- Brings the bend drive through a robot's wrist neck and turns it through a right angle. A second shaft runs inside it.
- All positions are from the apex where the two gear axes cross, along the shank.
- Mate: mitre gear, module 3, 20 teeth, 9 mm face.
- Torque 18 N m, 55 at peak; about 1,960 rpm.
- Bearings outside: 45 × 68 × 12 at 113 to 125; 40 × 80 × 18 at 212 to 230, with a shim before it to set the mesh, picked from 0.1 to 0.5 mm and drawn as 0.3.
- Bearings inside, for the second shaft: 30 mm outside at 35 to 42, and 26 mm at 257 to 262. Between them that shaft is 16.5 mm.
- Drive: internal spline, module 1.5, 24 teeth, from 242 to 270.
- It goes in from the shank's end through a 68 mm bore.
- Greased; 800 yearly.

Head and shank are one piece, because a joint would find no room between the inner shaft and the bearings. The head is 64 mm across its tips and passes the 68 mm bore.

The shank steps down away from the head: 49 mm shoulder, 45 seat, 44.5 relief, 40 seat, and a spline 39 over its tips. Both bearings are pressed on from the far end, and a circlip keeps the rear one from working off. Its groove is 2.1 mm wide, because a shim of 0.5 mm sets the bearing 0.2 mm over the groove's edge. That leaves 1.9 mm for the 1.75 mm circlip, where a groove of 1.85 would leave 1.65. With the thinnest shim the bearing could move 0.55 mm before the circlip stops it, which does no harm: the bearing is pressed on, and the thrust of the teeth pushes the shoulder toward it. A 32 mm neck, just under the spline's roots, lets the cutter run out.

The bore is 23 mm, 3 mm clear of the inner shaft, and opens at each end into a bearing seat. The thinnest section is under the spline's roots at the end seat. There 55 N m give about 15 MPa.

The piece is turned from 16MnCr5. Only the head is carburised, so the spline stays as cut, and the seats are ground afterwards.

The part in CadQuery (millimetres):

```python
"""Bend pinion."""

import math
import cadquery as cq


def polar(radius, angle, x=0, y=0):
    return x + radius * math.cos(math.radians(angle)), y + radius * math.sin(math.radians(angle))


K5 = 0.012
SEAT_FIT = 0.01
MODULE, TEETH, FACE = 3, 20, 9  # the mitre gear
SPLINE_5 = (1.5, 24)
MITRE_PLAY, SPLINE_PLAY = 0.07, 0.03  # taken off each tooth
CIRCLIP = (37.5, 1.75)  # DIN 471: groove, width
OUTPUT = -230
BEARING = 113
MITRE_SHIM = 0.3  # picked to set each mitre gear in its mesh
CLIP_ROOM = 0.25  # added to the circlip's groove, since the thickest shim sets the bearing 0.2 farther out than the drawn one
NOSE = 35  # where the inner bearing nearest the head begins


def broken(profile, edge):
    """The counterclockwise profile with a chamfer on each square outside corner."""
    points = []
    for before, here, after in zip(profile[-1:] + profile[:-1], profile, profile[1:] + profile[:1]):
        p = cq.Vector(*here)
        a, b = p - cq.Vector(*before), cq.Vector(*after) - p
        if a.cross(b).z > 0 and abs(a.dot(b)) < 1e-6 and min(a.Length, b.Length) > 3.2 * edge:
            points += [(q.x, q.y) for q in (p - a.normalized() * edge, p + b.normalized() * edge)]
        else:
            points.append(here)
    return points


def stepped(start, *steps):
    """The corners of a stepped shaft or bore: from start, each (diameter, end)."""
    return [point for (d, z1), z0 in zip(steps, [start, *(z for _, z in steps)]) for point in ((d / 2, z0), (d / 2, z1))]


def involute(angle):
    return math.tan(angle) - angle


def half_tooth(module, teeth, radius, backlash):
    """Half the angle that a 20 degree involute tooth covers at this radius."""
    pitch, pressure = module * teeth / 2, math.radians(20)
    return math.degrees((math.pi * module - 2 * backlash) / 4 / pitch + involute(pressure) - involute(math.acos(min(1, pitch * math.cos(pressure) / radius))))


def spline_gaps(module, teeth, z0, z1):
    """The ring around a spline with a tooth on +x."""
    pitch = module * teeth / 2
    high, low = pitch + 1.1 * module, pitch - 1.25 * module
    foot = pitch * math.cos(math.radians(20))
    a_foot, a_pitch, a_high = (half_tooth(module, teeth, r, SPLINE_PLAY) for r in (foot, pitch, high))
    gaps = cq.Workplane("XY", origin=(0, 0, z0)).circle(module * (teeth / 2 + 1.5)).moveTo(*polar(foot, -a_foot))
    for k in range(teeth):
        middle = 360 * k / teeth
        following = middle + 360 / teeth - a_foot
        gaps = (
            gaps.threePointArc(polar(pitch, middle - a_pitch), polar(high, middle - a_high))
            .lineTo(*polar(high, middle + a_high))
            .threePointArc(polar(pitch, middle + a_pitch), polar(foot, middle + a_foot))
            .lineTo(*polar(low, middle + a_foot))
            .lineTo(*polar(low, following))
            .lineTo(*polar(foot, following))
        )
    return gaps.close().extrude(z1 - z0)


def mitre_point(height, scale=1):
    """(radius, z) on the back cone of the mitre gear, height over the pitch cone; scale draws it toward the apex."""
    pitch = MODULE * TEETH / 2
    return scale * (pitch + height / math.sqrt(2)), scale * (pitch - height / math.sqrt(2))


def mitre_gap(scale=1):
    """The outline of one tooth gap: involutes of the back cone and a full round root."""
    m, teeth = MODULE, TEETH * math.sqrt(2)
    cone = m * teeth / 2
    flank = [polar(r, 180 / teeth - half_tooth(m, teeth, r, MITRE_PLAY), -cone) for r in (cone + 1.3 * m, cone, 0.95 * cone)]
    flank += [(-0.95 * m, 0.93 * flank[2][1]), (-1.5 * m, 0)]
    p = []
    for side, half in ((1, flank), (-1, flank[-2::-1])):
        for h, t in half:
            r, z = mitre_point(h, scale)
            p.append(cq.Vector(r, scale * side * t, z))
    return cq.Wire.assembleEdges([
        cq.Edge.makeThreePointArc(*p[0:3]),
        cq.Edge.makeLine(*p[2:4]),
        cq.Edge.makeThreePointArc(*p[3:6]),
        cq.Edge.makeLine(*p[5:7]),
        cq.Edge.makeThreePointArc(*p[6:9]),
        cq.Edge.makeLine(p[8], p[0]),
    ])


rear, z0, z1 = -OUTPUT, 242, 262
toe = 1 - FACE * math.sqrt(2) / (MODULE * TEETH)
tip, back = MODULE, -2.2 * MODULE

# A mitre gear in one piece with its splined shank
head = [mitre_point(back, toe), mitre_point(tip, toe), mitre_point(tip), mitre_point(back)]
shank = stepped(
    head[-1][1],
    (49, BEARING),
    (45 + K5, BEARING + 12),
    (44.5, rear - 18 - MITRE_SHIM),
    (40 + K5, rear),
    (CIRCLIP[0], rear + CLIP_ROOM + CIRCLIP[1] + 0.1),
    (40, rear + 5),
    (32, z0),
    (SPLINE_5[0] * (SPLINE_5[1] + 2), z1),
)
bore = stepped(head[0][1], (30 - SEAT_FIT, NOSE + 7), (23, z1 - 5), (26 - SEAT_FIT, z1))

blank = (
    cq.Workplane("XZ")
    .polyline(broken(head + shank + bore[::-1], 0.3))
    .close()
    .revolve(360, (0, 0, 0), (0, 1, 0))
)

gap = cq.Solid.makeLoft([mitre_gap(toe - 0.05), mitre_gap(1.03)], True)
gaps = cq.Workplane("XY").polarArray(0, 180 / TEETH, 360, TEETH).eachpoint(lambda loc: gap.moved(loc))

result = blank.cut(gaps).cut(spline_gaps(*SPLINE_5, z0, z1))
```
